An air cylinder lifts the wafer fork of a prealigner. Its force goes through this part to a carriage on a ball guide, whose line may lie up to 0.5 mm off the cylinder's.

- Datum: end face of the piston rod, lift down; heights upward.
- Piston rod: 8 mm across, M4 thread 8 mm deep. It is round, without flats, and free to turn; 3.5 mm of it stand out of the cylinder.
- Deck: a 12 mm hole round the rod, up to 8.5 mm high.
- Carriage: underside 25.5 mm high. It has a T-slot, open at both ends: a mouth 6 mm wide and 3 mm high, then a chamber 12 mm wide and 3 mm high.
- Force: 80 N up, 60 N down; stroke 15 mm.
- It must be possible to tighten it from above the deck.
- Cleanroom, without oil; 300 a year.

A rigid link would make cylinder and guide fight over their 0.5 mm, so the rod ends in a head that floats in the carriage's T-slot. The 5 mm neck has 0.5 mm on each side in the slot's mouth, and along the slot it is free. The head is 10 mm across and 2.7 mm high in a 3 mm chamber, which leaves 0.3 mm of play when the force reverses.

The part is turned from 303 stainless, which cuts well and needs no coating or oil against rust. The body is 8 mm like the piston rod and ends 1 mm below the carriage.

The lower end is an M4 stud, 6.5 mm long, with a relief that lets the shoulder seat flat. This 3 mm relief is the weakest section: on the way down it carries 60 / 7.07 = 8.5 MPa, besides the tightening. Spanner flats, 7 mm across, begin 5 mm above the deck, where a spanner reaches them. Alone they don't let the part be tightened from above, because the round piston rod turns along with it. The cylinder's designer is therefore asked for a second pair of flats at the end of the piston rod, 3 mm high and 6 or 7 mm across. With the air off and the lift propped up by its 15 mm, the head hangs 0.3 mm lower in its slot, and these flats begin 15 - 0.3 - 3 - 8.5 = 3.2 mm above the deck, where a thin spanner holds them.

The model, in CadQuery:

```python
"""Push rod."""

import cadquery as cq

POST_H = 65
ROD_D = 8
CARRIAGE_Z = 94
T_WIDTH = 12
T_STEP = 3
PUSH_STUD, PUSH_NECK, PUSH_NECK_L, PUSH_HEAD = 6.5, 5, 4.3, 2.7
RELIEF_D = {4: 3, 5: 3.9}
RELIEF_L = 1.6
SPANNER = {8: 7, 10: 8}
SPANNER_L = 6
PUSH_FLATS_Z = 16.5
PISTON_TOP = POST_H + 3.5


def spanner_flats(diameter, z):
    """The two blocks to cut away for a pair of spanner flats."""
    y = SPANNER[diameter] / 2 + 1
    return (
        cq.Workplane("XY", origin=(0, 0, z))
        .pushPoints([(0, -y), (0, y)])
        .box(diameter, 2, SPANNER_L)
    )


head = CARRIAGE_Z + 2 * T_STEP - PUSH_HEAD - PISTON_TOP
rod = (
    cq.Workplane("XY", origin=(0, 0, -PUSH_STUD))
    .circle(4 / 2)
    .extrude(PUSH_STUD - RELIEF_L)
    .faces("<Z")
    .edges()
    .chamfer(0.5)
    .faces(">Z")
    .workplane()
    .circle(RELIEF_D[4] / 2)
    .extrude(RELIEF_L)
    .faces(">Z")
    .workplane()
    .circle(ROD_D / 2)
    .extrude(head - PUSH_NECK_L)
    .faces(">Z")
    .workplane()
    .circle(PUSH_NECK / 2)
    .extrude(PUSH_NECK_L)
    .faces(">Z")
    .workplane()
    .circle((T_WIDTH - 2) / 2)
    .extrude(PUSH_HEAD)
    .cut(spanner_flats(ROD_D, PUSH_FLATS_Z))
)

result = rod
```
